- Purpose: centre a hose reel between its two bearings until the bearings' set screws are tightened. One sits at each end.
- Datum: outer face of the reel's hub.
- Shaft through it: 25 mm.
- Bearing: the inner ring's face is 26 mm from the datum, 33.7 mm in outside diameter, and turns with the shaft. The housing around it stands still.
- A sheet flange on the hub's face has a 34 mm hole round the shaft.
- The reel may stand at most 1 mm off centre.
- Load: only the push of a fitter sliding the reel.
- Damp, with chemical drips.
- 160 a year, four in each machine.

This is a loose distance piece, so it is sawn from stock tube with no machining. Tube of 32 × 3 mm fits all three neighbours:

- its 26 mm bore slides over the 25 mm shaft;
- its outside passes through the flange's 34 mm hole and rests on the hub itself;
- it bears only on the 33.7 mm inner ring and never rubs on the housing.

The length is 25.5 mm in a 26 mm gap. With 0.5 mm free at each end the bearings can be bolted up without being squeezed, and the reel is still within 0.5 mm of centre. Stainless 304 needs no coating, which would wear off against the shaft.

The part in CadQuery (millimetres):

```python
"""Reel spacer."""

import cadquery as cq

PAD_T = 10
BEARING_HEIGHT = 36
HUB_FACE = 100
SUPPORT = 172  # inner faces of the two supports
BEARING_SEAT = SUPPORT - PAD_T
REEL_SPACER, REEL_FLOAT = (32, 3), 0.5  # tube and wall; the play at each end


def make_reel_spacer():
    """Between hub and bearing: two of them centre the reel until the set screws are tightened.."""
    d, wall = REEL_SPACER
    return (
        cq.Workplane("XY")
        .circle(d / 2)
        .circle(d / 2 - wall)
        .extrude(BEARING_SEAT - BEARING_HEIGHT - REEL_FLOAT - HUB_FACE)
    )


result = make_reel_spacer()
```
